The spindle motor of a small mill is gripped between a moving slide and a removable front half. Design the front half; two are needed a year.

Positions are from the spindle axis and the motor's lower face.

- The motor's steel ring is 45 mm in diameter and runs from 2 to 38 mm up.
- The slide's half is 76 mm wide and 35 mm high, starting level with the motor's lower face. Its flat front is 1 mm behind the axis.
- Two captive M4 lock nuts sit in the slide at 31.5 mm left and right, 17.5 mm up. Their front faces are 16 mm behind the axis. The bolts are 45 mm long.
- Each bolt pulls 375 N.
- The cutter tip, 75.5 mm below the motor, sees 20 N in any direction; peak torque is 0.1 N m.
- The motor gets warm, perhaps 60 °C, and the grip must last.

A lasting grip on a warm motor rules out PETG, which creeps sooner, so this is ASA, printed solid and standing on its end. The layers then lie square to the spindle, and the clamping pull runs along them.

The bore matches the 45 mm ring. The cap's flat face stops 1 mm short of the axis, so a 2 mm gap to the slide remains for the bolts to close. It is 35 mm high, like the slide's half, and grips 33 mm of the ring.

The ears reach 21 mm ahead of the axis. A bolt needs 21 + 16 mm to reach its nut and 5 mm to pass through it, which 45 mm covers. The nose leaves 8.5 mm of wall in front of the motor.

A 20 N push at the tip tips the motor with 20 x 93 = 1.9 N m. The bolts pull 1 mm below the middle of the 33 mm grip, so its first edge starts to lift at 750 N x (33 / 6 - 1) mm = 3.4 N m. The clamp stays shut.

CAD program (build123d, mm):

```python
"""Clamp cap. About the spindle's axis."""

from build123d import *

CLEAR = {3: 3.4, 4: 4.5, 5: 5.5, 6: 6.6}
SLIDE_WIDTH = 76
SLIDE_HEIGHT = 35
CLAMP_GAP = 2
CLAMP_SCREWS = 63
CAP_EAR = 21
CAP_NOSE = 31
CAP_NOSE_WIDTH = 45
CAP_RADIUS = 5
FLUX_RING = 45


def at(origin, z, x=None):
    """A place whose z, and if given x, point along these ways."""
    return Location(Plane(origin=origin, x_dir=x, z_dir=z))


X = Vector(1, 0, 0)
Y = Vector(0, 1, 0)

with BuildPart() as cap:
    with BuildSketch() as plan:
        with Locations((0, -CLAMP_GAP / 2)):
            Rectangle(SLIDE_WIDTH, CAP_EAR - CLAMP_GAP / 2, align=(Align.CENTER, Align.MAX))
            Rectangle(CAP_NOSE_WIDTH, CAP_NOSE - CLAMP_GAP / 2, align=(Align.CENTER, Align.MAX))
        corners = plan.vertices().group_by(Axis.Y)
        fillet(corners[0], CAP_RADIUS)
        fillet([v for v in plan.vertices() if abs(v.Y + CAP_EAR) < 0.01 or abs(abs(v.X) - SLIDE_WIDTH / 2) < 0.01], 1)
        Circle(FLUX_RING / 2, mode=Mode.SUBTRACT)
    extrude(amount=SLIDE_HEIGHT)
    with Locations(at((0, -CAP_EAR, SLIDE_HEIGHT / 2), -Y, X)), GridLocations(CLAMP_SCREWS, 0, 2, 1):
        Hole(CLEAR[4] / 2)

result = cap.part
```
